Hold a robot arm's shoulder motor beside its turret. Datum: turret axis and floor; u outward along the arm, h up, s sideways from the middle, to the right as you look outward.

- The geared motor sits on the outboard side, its shaft pointing inward at u 59, h 72.7. Pilot 22, body 36, four M3 on a 28 circle at 0, 90, 180 and 270 degrees. It weighs 0.5 kg and reacts with up to 3.7 N m.
- The floor runs from u -32 to 57.5 and out to s 47. It has M3 threads at u -14, 12, 38 and a 3 mm dowel at u 25, all at s 38.
- Another motor, 42.3 square on the turret axis, fills the space inside s 22 as far as u 21. Round the shaft the arm swings, out to s 18.7, and its 12 mm hub reaches s 22.5.
- A cross plate, 6 thick, meets you at u 28.5, with a 13 high tenon at h 26 and M3 threads at h 12 and 40.
- A 2.5 mm cable goes outboard near u 47, h 26.

Yearly: 300.

This is an upright wall with a foot, so I start from 6061-T6 angle. Sawing and milling it avoids a joint at the corner, and wastes less than a solid block.

The wall is 6 mm thick with its inner face at s 22. The foot is 5 mm thick and runs outward, as the inside is taken. Its dowel hole slides over the pin and, together with the cross plate, fixes the wall's place; three screws hold it.

A disc of 25 mm radius backs the motor, with a 22.05 mm bore for the pilot. At 3.7 N m each motor screw carries 3.7 / (4 × 0.014) = 66 N. From there the rear edge slopes down to the foot's far end, so the wall is widest where it bends most.

The tenon's slot is 6.2 × 16 mm: its rounded corners stay clear of the square tenon. The cable passes through a window in front of it.

CAD program (OpenSCAD, mm):

```openscad
// Near cheek. Its inner face lies on z = 0, its foot on y = 0.

$fn = 96;
eps = 0.01;

function polar(radius, angle, centre = [0, 0]) =
    centre + radius * [cos(angle), sin(angle)];

M3_CLEAR = 3.4;
// counterbore for an M3 head, and its depth for a button head
M3_SINK = 6.4;
HEAD_SINK = 2;
LEAD_IN = 0.3;
DOWEL = 3;
DOWEL_PLAY = 0.02;
DECK_T = 2.66;
LOWER_TOP = 43.6;
PILLAR_L = 87;
UPPER_UNDER = LOWER_TOP + PILLAR_L;
UPPER_TOP = UPPER_UNDER + DECK_T;
GEAR_BOSS = 22;
GEAR_PCD = 28;
GEAR_SEAT = GEAR_BOSS + 0.05;
YAW_SEAT = 6;
YAW_WIDTH = 12;
FLOOR_Z = UPPER_TOP + YAW_SEAT + YAW_WIDTH;
FLOOR_LAND = 0.5;
FLOOR_T = 5;
FLOOR_FRONT = 57.5;
FLOOR_HALF = 47;
FLOOR_CORNER = 8;
FLOOR_TOP = FLOOR_Z + FLOOR_LAND + FLOOR_T;
SHOULDER = [59, 229.5];
CHEEK_AXIS = [SHOULDER.x, SHOULDER.y - FLOOR_TOP];
CHEEK_SCREWS = [for (angle = [0, 90, 180, 270]) polar(GEAR_PCD / 2, angle, CHEEK_AXIS)];
CHEEK_IN = 22;
CHEEK_T = 6;
CHEEK_R = 25;
CHEEK_REAR = -26;
CHEEK_PEAK = 30.5;
FOOT_T = 5;
CHEEK_WINDOW = [[38.5, 8, 4], [47.5, 8, 4], [63, 41, 4], [38.5, 41, 3]];
FOOT_SCREWS = [[-14, 38], [12, 38], [38, 38]];
FOOT_DOWEL = [25, 38];  // with the cross plate, it fixes the wall's place
WEB_U = 28.5;
WEB_T = 6;
WEB_SCREWS = [12, 40];
TENON_Z = 26;
TENON_H = 13;

function xy(c) = [c.x, c.y];
function unit(v) = v / norm(v);

// Points of the arc that rounds corner p between its neighbours a and b.
function corner_arc(a, p, b, radius) =
    let (
        u = unit(a - p),
        v = unit(b - p),
        half = acos(u * v) / 2,
        centre = p + unit(u + v) * radius / sin(half),
        start = p + u * radius / tan(half) - centre,
        from = atan2(start.y, start.x),
        sweep = sign(cross(-u, v)) * (180 - 2 * half),
        steps = ceil($fn * abs(sweep) / 360)
    )
    [for (i = [0 : steps]) polar(radius, from + sweep * i / steps, centre)];

// A face through [x, y] corners; a third number rounds that corner.
module outline(corners) {
    n = len(corners);
    polygon([
        for (i = [0 : n - 1])
            let (c = corners[i])
            each len(c) > 2
                ? corner_arc(xy(corners[(i + n - 1) % n]), xy(c), xy(corners[(i + 1) % n]), c[2])
                : [c]
    ]);
}

module pierce(spots, diameter) {
    for (spot = spots)
        translate(spot) circle(d = diameter);
}

module bores(spots, diameter, z_from, z_to) {
    for (spot = spots)
        translate([spot.x, spot.y, z_from])
            cylinder(d = diameter, h = z_to - z_from);
}

// Chamfers the mouths of bores that run down from height z.
module lead_ins(spots, diameter, z) {
    for (spot = spots)
        translate([spot.x, spot.y, z - 2 * LEAD_IN])
            cylinder(h = 2 * LEAD_IN + eps,
                     r1 = diameter / 2 - LEAD_IN,
                     r2 = diameter / 2 + LEAD_IN + eps);
}

module cheek_outline() {
    axis = CHEEK_AXIS;
    knee = [FLOOR_FRONT, 15];
    top = axis.y + CHEEK_R;
    reach = norm(knee - axis);
    touch = polar(CHEEK_R, atan2(knee.y - axis.y, knee.x - axis.x) + acos(CHEEK_R / reach), axis);
    difference() {
        union() {
            outline([
                [CHEEK_REAR, 0], [FLOOR_FRONT, 0], [knee.x, knee.y, 8], touch,
                axis, [axis.x, top], [CHEEK_PEAK, top, 2], [CHEEK_REAR, FOOT_T]
            ]);
            translate(axis) circle(CHEEK_R);
        }
        translate(axis) circle(d = GEAR_SEAT);
        pierce(CHEEK_SCREWS, M3_CLEAR);
        outline(CHEEK_WINDOW);
        translate([WEB_U, TENON_Z])
            offset(r = 1.5)
                square([WEB_T + 0.2 - 2 * 1.5, TENON_H + 3 - 2 * 1.5], center = true);
        pierce([for (z = WEB_SCREWS) [WEB_U, z]], M3_CLEAR);
    }
}

module foot_outline() {
    foot = FLOOR_HALF - CHEEK_IN;
    difference() {
        outline([
            [CHEEK_REAR, 0], [FLOOR_FRONT, 0],
            [FLOOR_FRONT, foot, FLOOR_CORNER], [CHEEK_REAR, foot, FLOOR_CORNER]
        ]);
        pierce([for (s = FOOT_SCREWS) [s.x, s.y - CHEEK_IN]], M3_CLEAR);
        pierce([[FOOT_DOWEL.x, FOOT_DOWEL.y - CHEEK_IN]], DOWEL + DOWEL_PLAY);
    }
}

module cheek() {
    difference() {
        union() {
            linear_extrude(CHEEK_T) cheek_outline();
            translate([0, FOOT_T, 0])
                rotate([90, 0, 0])
                    linear_extrude(FOOT_T) foot_outline();
        }
        bores([for (z = WEB_SCREWS) [WEB_U, z]], M3_SINK, CHEEK_T - HEAD_SINK, CHEEK_T + eps);
        lead_ins([CHEEK_AXIS], GEAR_SEAT, CHEEK_T);
    }
}

cheek();
```
